Front of a heater's cabinet, 457 wide and 762 high, carrying controls, wiring and water fittings. The hood fits over its sides and top. Sizes: right of centre / up from the frame, or back from the front face.

- Control face at 45°, taking 190 off height and depth. At its mid-height: thermostat spindle 82 right, with M4 screws 14 either side; switch cut-out 21.1 × 36.8 at 160 right.
- M24 water fittings at −111/140 and 0/140, with a 3 mm backing plate; M20 gland at 154/56.
- M4 at 86.7/354 and 155.3/354; M5 at 154/254, −154/254 and 4/254.
- M8 frame bolts 120 either side, 12.7 back.
- M5 threads for the hood: each side 17 back at 115 and 382 up, and 115 back at 645 up; top centre, 240 back.
- The heater's lid, 388.4 across and centred 445 back, must lift straight out.

One folded sheet can be front, control face and fixing flanges together, so I use a single blank of 1.5 mm DC01, laser cut, folded and powder coated, with the earth points masked.

The foot turns back 30 mm over the frame for the M8 bolts. The sides turn back 35 mm below and 45 mm along the control face, which makes the panel stiff and gives the hood's screws a seat. A narrow mitre is cut where those flanges meet, or they would jam when the 45° bend is made.

The top flange is the tight one. It must reach past the screw at 240, yet the lid's edge comes to 250.8. At 58 mm it ends at 248.

The hood's threads are press-in nuts in 6.4 mm holes, since 1.5 mm sheet is too thin to tap for M5. There are also two 8 mm spare holes, 58 either side of centre at 390 up.

The part in FreeCAD (millimetres):

```python
"""Front panel."""

import math
import FreeCAD as App
import Part
from FreeCAD import Vector

TUBE = 25.4
WIDTH, HEIGHT, SLOPE = 457, 762, 190
PANEL_BOLT_X = 120
M4_CLEAR = 4.5
M5_CLEAR = 5.5
M8_CLEAR = 9
CLINCH_HOLE = 6.4
BULKHEAD_HOLE = 24.5
T, FLANGE, FOOT_FLANGE, TOP_FLANGE, SLOPE_FLANGE = 1.5, 35, 30, 58, 45
KNEE = HEIGHT - SLOPE
SCREW_EDGE, SCREW_Z, SLOPE_SCREW, TOP_SCREW_Y = 17, (115, 382), (115, 645), 240
INLET, OUTLET, GLAND = (-111, 140), (0, 140), (154, 56)
BLOCK_AT, EARTH, CLIPS, SPARE_HOLES = (121, 354), (154, 254), [(-154, 254), (4, 254)], [(-58, 390), (58, 390)]
POLE_PITCH = 7.62
BLOCK_SCREWS = [(BLOCK_AT[0] + s * 4.5 * POLE_PITCH, BLOCK_AT[1]) for s in (-1, 1)]
KNOB_X = 82
SWITCH_X = 160
THERMOSTAT_SPAN = 28
SWITCH_CUT = (21.1, 36.8)

XY = App.Placement()
XZ = App.Placement(Vector(), App.Rotation(Vector(1, 0, 0), 90))
YZ = App.Placement(Vector(), App.Rotation(Vector(1, 1, 1), 120))


def folded(plane, corners, start, end, t=T):
    """Sheet bent along a line of outside corners that turns left, from start to end along the plane's normal."""
    points = [Vector(*c, start) for c in corners]
    lefts = [Vector(a.y - b.y, b.x - a.x, 0).normalize() for a, b in zip(points, points[1:])]
    outer, inner = 2 * t, t  # bend radii
    bends = [
        (p + (u + v) * (outer / (1 + u.dot(v))), u, v)
        for p, u, v in zip(points[1:-1], lefts, lefts[1:])
    ]

    def skin(depth, radius):
        edges = []
        at = points[0] + lefts[0] * depth
        for centre, u, v in bends:
            middle = (u + v).normalize()
            bend_start, bend_end = centre - u * radius, centre - v * radius
            edges.append(Part.makeLine(at, bend_start))
            edges.append(Part.Arc(bend_start, centre - middle * radius, bend_end).toShape())
            at = bend_end
        edges.append(Part.makeLine(at, points[-1] + lefts[-1] * depth))
        return edges

    first = Part.makeLine(points[0], points[0] + lefts[0] * t)
    last = Part.makeLine(points[-1], points[-1] + lefts[-1] * t)
    outline = Part.Wire(skin(0, outer) + [last] + skin(t, inner)[::-1] + [first])
    sheet = Part.Face(outline).extrude(Vector(0, 0, end - start))
    sheet.Placement = plane
    return sheet


def bore(plane, places, d, length=3 * T):
    """Pins for through holes at places on the plane, centred on it."""
    pins = Part.makeCompound([Part.makeCylinder(d / 2, length, Vector(x, y, -length / 2)) for x, y in places])
    pins.Placement = plane
    return pins


MIDDLE = Vector(0, SLOPE / 2, KNEE + SLOPE / 2)
FACE = App.Placement(MIDDLE, App.Rotation(Vector(1, 0, 0), 45))  # middle of the control face
HALF, FLAT = WIDTH / 2, WIDTH / 2 - 2 * T

run = SLOPE / math.sin(math.radians(45)) / 2 - 3
panel = folded(
    YZ, [(SLOPE + TOP_FLANGE, HEIGHT), (SLOPE, HEIGHT), (0, KNEE), (0, 0), (FOOT_FLANGE, 0)], -FLAT, FLAT
)
panel = panel.fuse(folded(XY, [(-HALF, FLANGE), (-HALF, 0), (HALF, 0), (HALF, FLANGE)], 3 * T, KNEE - 3))
panel = panel.fuse(
    folded(
        App.Placement(MIDDLE, App.Rotation(Vector(1, 0, 0), -45)),
        [(-HALF, SLOPE_FLANGE), (-HALF, 0), (HALF, 0), (HALF, SLOPE_FLANGE)],
        -run,
        run,
    )
).removeSplitter()

mitre = Part.makeBox(4, 4 * SLOPE_FLANGE, 3, Vector(-2, -2 * SLOPE_FLANGE, -1.5))
mitre.rotate(Vector(0, 0, 0), Vector(1, 0, 0), -22.5)
for s in (1, -1):
    panel = panel.cut(mitre.translated(Vector(s * HALF, 0, KNEE)))

for places, d in (([INLET, OUTLET], BULKHEAD_HOLE), ([GLAND], 20.5), (BLOCK_SCREWS, M4_CLEAR), ([EARTH, *CLIPS], M5_CLEAR), (SPARE_HOLES, 8)):
    panel = panel.cut(bore(XZ, places, d))

switch = Part.makeBox(*SWITCH_CUT, 3 * T, Vector(SWITCH_X - SWITCH_CUT[0] / 2, -SWITCH_CUT[1] / 2, -1.5 * T))
switch.Placement = FACE.multiply(switch.Placement)

panel = panel.cut(bore(FACE, [(KNOB_X, 0)], 10))
panel = panel.cut(bore(FACE, [(KNOB_X + s * THERMOSTAT_SPAN / 2, 0) for s in (1, -1)], M4_CLEAR))
panel = panel.cut(switch)
panel = panel.cut(bore(XY, [(s * PANEL_BOLT_X, TUBE / 2) for s in (1, -1)], M8_CLEAR))

# hood screws, through both side flanges and the top flange
panel = panel.cut(bore(YZ, [*((SCREW_EDGE, z) for z in SCREW_Z), SLOPE_SCREW], CLINCH_HOLE, WIDTH + 3 * T))
panel = panel.cut(bore(App.Placement(Vector(0, 0, HEIGHT), App.Rotation()), [(0, TOP_SCREW_Y)], CLINCH_HOLE))

result = panel.removeSplitter()
Part.show(result)
```
